A quarter-turn knob latches the inner glass door of an incubator. This part mounts the knob on the door's frame and limits its turn. Datum: the knob's axis, with x pointing away from the hinge.

- Frame: aluminium, 17 mm thick, its outer edge at x = 32. It is 13 mm wide; inside it, glass lies 2.6 mm behind the frame's front.
- The knob turns on a clinched post that needs a 7.1 mm hole.
- A 4 mm peg on the knob moves on an 18 mm radius, from 200 to 290 degrees.
- Behind the frame there are 6 mm to the cabinet. A door gasket begins inside x = 18.
- Load: a 50 N tug on the latched knob, held by its tongue 40.5 mm from the axis.
- Wiped with ethanol, in damp air.
- 3,000 a year.

The knob's axis lies over the glass, 19 mm inside the frame, so the plate has to reach out from the frame and resist being peeled off. I let it hook around the frame's outer edge, with a 14 mm lip behind. The hook has 0.3 mm of play, so a tug loads the adhesive first: its 2,025 N mm on a bond 13 mm wide and 78 mm high gives 6 x 2,025 / (78 x 13 x 13) = 0.9 MPa at the inner edge if the plate stayed rigid. Thin sheet bends and peels, so the peak there may be up to ten times that, about 9 MPa. A toughened epoxy bears some 20 MPa when new; pull tests on bonded plates, aged in damp and ethanol, must show that enough of it is left. Should the bond let go, the lip catches the frame's back, so a tug can't peel the plate off. But only the adhesive keeps the plate from sliding down the frame or outward off its edge, so a loose plate must be bonded again before further use.

Stainless 304 bears the ethanol and damp. At 1.5 mm thick and 78 mm high, the weakest line runs through the post hole and the slot. There 50 x 40.5 = 2,025 N mm gives about 80 MPa.

The hook is 17.3 mm wide inside, 0.3 mm over the frame. Its web stands 1.5 mm off the frame's edge, so the bend's inside radius clears the corner. The lip ends at x = 21, short of the gasket. A 4.3 mm arc slot stops the peg at both ends of the quarter turn. Laser cutting and two folds make it all.

The part in OpenSCAD (millimetres):

```openscad
// Latch plate.

$fn = 96;

GLASS_RIGHT = 264;
FRAME_T = 17;
LATCH_X = 232;
LATCH_LEFT = 203;
LATCH_H = 78;
LATCH_T = 1.5;
LATCH_PLAY = 0.3;
STOP_R = 18;
STOP_ANGLE = 200;
LATCH_TURN = 90;

left = LATCH_LEFT - LATCH_X;
right = GLASS_RIGHT + 2 * LATCH_T - LATCH_X;
back = -FRAME_T - 2 * LATCH_T - LATCH_PLAY;
lip = 14;
corner_r = 5;
hole_d = 7.1;
slot_w = 4.3;
eps = 0.01;

// Outside of the fold, with both bends at a radius of 2 * LATCH_T.
module outline() {
    r = 2 * LATCH_T;
    hull() {
        translate([left, back]) square([1, -back]);
        for (y = [-r, back + r])
            translate([right - r, y]) circle(r);
    }
}

// Sheet bent at an inside radius of LATCH_T.
module section() {
    difference() {
        outline();
        offset(delta = -LATCH_T) outline();
        translate([left - eps, back - eps])
            square([right - lip - left + eps, -LATCH_T - back + eps]);
    }
}

// Waste outside the rounded corner at the left end.
module corner() {
    translate([left + corner_r, LATCH_H / 2 - corner_r])
        difference() {
            translate([-corner_r - eps, 0]) square(corner_r + eps);
            circle(corner_r);
        }
}

module arc_slot(r, start, turn, w) {
    steps = ceil(turn * $fn / 360);
    angles = [for (i = [0 : steps]) start + turn * i / steps];
    polygon(concat(
        [for (a = angles) (r + w / 2) * [cos(a), sin(a)]],
        [for (i = [steps : -1 : 0]) (r - w / 2) * [cos(angles[i]), sin(angles[i])]]
    ));
    for (a = [start, start + turn])
        rotate(a) translate([r, 0]) circle(d = w);
}

difference() {
    rotate([90, 0, 0])
        linear_extrude(LATCH_H, center = true) section();

    translate([0, 0, -LATCH_T - eps])
        linear_extrude(LATCH_T + 2 * eps) {
            corner();
            mirror([0, 1]) corner();
            circle(d = hole_d);
            arc_slot(STOP_R, STOP_ANGLE, LATCH_TURN, slot_w);
        }
}
```
